A wheel motor's fixed axle lies in an open slot under an aluminium carrier, and this part closes the slot and clamps it. The axle is 16 mm round with two flats 14 mm apart, each flat about 7.7 mm wide. Its lower flat stands 0.3 mm below the carrier's face, so the clamp bears on the axle alone. That face is 36 mm along the axle by 48 mm across it, with four M5 threads, 12 mm deep, on a 20 × 32 mm pattern about the middle. The tyre begins 10 mm outboard of the carrier; its middle, 32.5 mm out, may be pushed up with 320 N. The motor reacts with up to 12 N m about the axle, in both directions, and the axle must not rock. Indoors, dry. Each robot has two: 600 a year.

To stop the axle rocking on a flat 7.7 mm wide, the clamp force must exceed 12 N m / 3.87 mm = 3.1 kN. The tyre's push tips the axle about the carrier's outer edge, 18 mm from the screws' middle, and adds 320 × 32.5 / 18 = 0.6 kN. The part is a short beam: the screws pull at both ends of a 32 mm span, and the axle pushes in the middle.

I choose 8 mm S235 plate in the carrier's own 36 × 48 mm outline. Its section modulus is 36 × 8² / 6 = 384 mm³. Four screws at 2 kN each give 8 kN, over twice what is needed, and a stress of 8,000 × 32 / 4 / 384 = 167 MPa. The screws must not be tightened to their own limit, as that would bend the plate.

A flat shape with four 5.5 mm holes needs only laser cutting and drilling. The corners have 3 mm rounds. Tumbling takes off the burrs, and zinc plating keeps off rust.

CAD program (CadQuery, mm):

```python
"""Axle cap."""

import cadquery as cq

CLEAR = {3: 3.4, 4: 4.5, 5: 5.5, 6: 6.6, 8: 9, 10: 11}
CARRIER_T = 36
TONGUE_W = 48
CAP_T = 8
CAP_HOLES = (20, 32)


result = (
    cq.Workplane("XY")
    .box(CARRIER_T, TONGUE_W, CAP_T, centered=(True, True, False))
    .edges("|Z")
    .fillet(3)
    .faces(">Z")
    .workplane(origin=(0, 0, CAP_T))
    .rarray(*CAP_HOLES, 2, 2)
    .hole(CLEAR[5])
)
```
